Behind the tray of a service robot, the top of each forearm lies open between the tray's plate and the upper arm. A small closure keeps spills and fingers out.

- Datum: top of the forearm's steel tube, and the rear edge of the tray's plate.
- The tube is 20 mm wide, in the middle of a plastic trough 40 mm wide overall, whose rim lies 0.4 mm below the datum.
- The upper arm's cover begins 88.5 mm behind the plate's edge at the trough's inner side and leans back to 90 mm toward the outer side, where a corner rounded by 10 mm takes it to about 96 mm.
- The plate's outer corner is rounded by 14 mm; its side lies 4 mm outside the trough.
- The tray's rim overhangs the front few millimetres, 5 mm above the datum.
- No load but cleaning with disinfectant; colour to match painted ABS around it.
- 300 a year, for left and right arms together.

The gap is flat and straight-sided, so a flat piece closes it and no forming tool is needed. I laser-cut it from ABS sheet and paint it like its surroundings.

It is 40 mm wide, flush with the trough on both sides. At 86 mm long it leaves 1 mm to the tray's plate and 1.5 to 3 mm to the upper arm's cover, so neither rubs. At their rounded outer corners these gaps widen to about 5 mm and 9 mm. The thickness is 3 mm: it must pass under the tray's rim at 5 mm, and this leaves 2 mm of air while being stiff enough to span the 10 mm on each side of the tube.

It is bonded to the tube's top face, which avoids screw heads that would hold dirt. The trough's rim stays 0.4 mm below it and can still be removed downward, once the sealant described here is cut. Alone, the lid would keep fingers out but not spills: liquid would run into the trough through the gaps at both ends and the 0.4 mm along both sides. I therefore seal it all round with neutral-cure silicone in the colour of the paint, over a strip of foam where the gap is wider than 3 mm. The side beads are laid on the trough's rim before the lid is pressed down, the rear gap is filled once it is in place, and the front bead is laid just before the tray goes on, whose rim then covers it. The tray and the upper arm's cover must be cut free in the same way as the trough, and the bead laid anew afterwards. Corners are rounded by 1.5 mm. As the outline is symmetrical, one piece suits both arms.

The model, in build123d:

```python
"""Forearm lid.

The origin is the middle of its underside: on top of the tube, 44 mm behind the edge of the tray's plate.
y runs rearward. The x and y values below are measured from the robot's own origin.
"""

from build123d import *

FOREARM_PLAN = [(188, -305), (124, -305), (124, -225), (148, -90)]  # x, y of the rim
FOREARM_END = 1
LID_T = 3
TRAY_PLATE = (384, 236, 5)
TRAY_PLATE_Y = -204
LID_Y = (TRAY_PLATE_Y + TRAY_PLATE[1] / 2 + 1, FOREARM_END)  # the gaps at both ends are filled with silicone, as are the slits along the sides

with BuildPart() as lid:
    with BuildSketch():
        RectangleRounded(FOREARM_PLAN[0][0] - FOREARM_PLAN[-1][0], LID_Y[1] - LID_Y[0], 1.5)
    extrude(amount=LID_T)

result = lid.part
```
